- A kiosk's front door hangs on two fixed upright pins and must lift off when it stands open. This part is the door's half of one hinge.
- Datum: the pin's axis, at the part's lower face.
- Pin: 7.8 mm in diameter, reaching 18.5 mm above the datum.
- Below the part lies a brass washer, 12 mm outside and 8 mm inside.
- Door side: a flat steel leaf, 3 mm thick, whose face is 6 mm from the axis. It runs from 4.25 to 36.25 mm above the datum.
- Load: 230 N sideways and up to 200 N down.
- It is outside the cabinet, in public reach, and gets wiped down.
- 800 are needed a year.

The leaf's face is 6 mm from the axis, so a round barrel of 12 mm lies against it along a line and can be welded there. It also covers the washer exactly.

I turn it from mild steel, which welds to the leaf and is powder-coated with the door. The length is 40 mm, a little beyond the leaf at both ends.

The bore is 8 mm, which gives the pin 0.2 mm of play. Powder 0.08 mm thick on the walls of both bore and pin would take up 0.32 mm, so the bore must be plugged and the pin capped before coating; their bare steel is greased when the door is hung. It is 22 mm deep before the drill's point, so the weight rests on the washer and never on the pin's tip. Sideways, 230 N over 7.8 x 18.5 mm is only 1.6 MPa. The bore is blind, so the top stays closed against dirt, and the top edge is coned so that it doesn't catch hands or cloths.

CAD program (build123d, mm):

```python
"""Hinge socket."""

from build123d import *

X = Vector(1, 0, 0)
Z = Vector(0, 0, 1)
O = Vector(0, 0, 0)
CUT = Mode.SUBTRACT
HINGE_D = 12
HINGE_L = 40
HINGE_PIN = (8, 20)


def at(point, way=Z, spin=0):
    """A place whose z points along way. For a level way its y points up."""
    way = Vector(way)
    return Plane(point, x_dir=X if abs(way.Z) > 0.99 else Z.cross(way), z_dir=way).location * Rot(0, 0, spin)


def bosses(points, way, d, length, mode=Mode.ADD):
    with Locations(*[at(p, way) for p in points]):
        Cylinder(d / 2, length, align=(Align.CENTER, Align.CENTER, Align.MIN), mode=mode)


def holes(points, way, d, depth):
    bosses(points, way, d, depth, CUT)


def drilled(points, way, d, depth):
    """Blind holes that end in the drill's point."""
    holes(points, way, d, depth)
    with Locations(*[at(Vector(p) + way * depth, way) for p in points]):
        Cone(d / 2, 0, 0.3 * d, align=(Align.CENTER, Align.CENTER, Align.MIN), mode=CUT)


def outline(plane, corners, r=0):
    with BuildSketch(plane) as sketch:
        with BuildLine():
            Polyline(*corners, close=True)
        make_face()
        if r:
            fillet(sketch.vertices(), r)
    return sketch.sketch


def half_section(*corners):
    """A turned profile, as (diameter, z)."""
    return outline(Plane.XZ, [(d / 2, z) for d, z in corners])


with BuildPart() as part:
    revolve(half_section((0, 0), (HINGE_D, 0), (HINGE_D, HINGE_L - 2), (HINGE_D - 4, HINGE_L), (0, HINGE_L)), Axis.Z)
    drilled([O], Z, HINGE_PIN[0], HINGE_PIN[1] + 2)

result = part.part
```
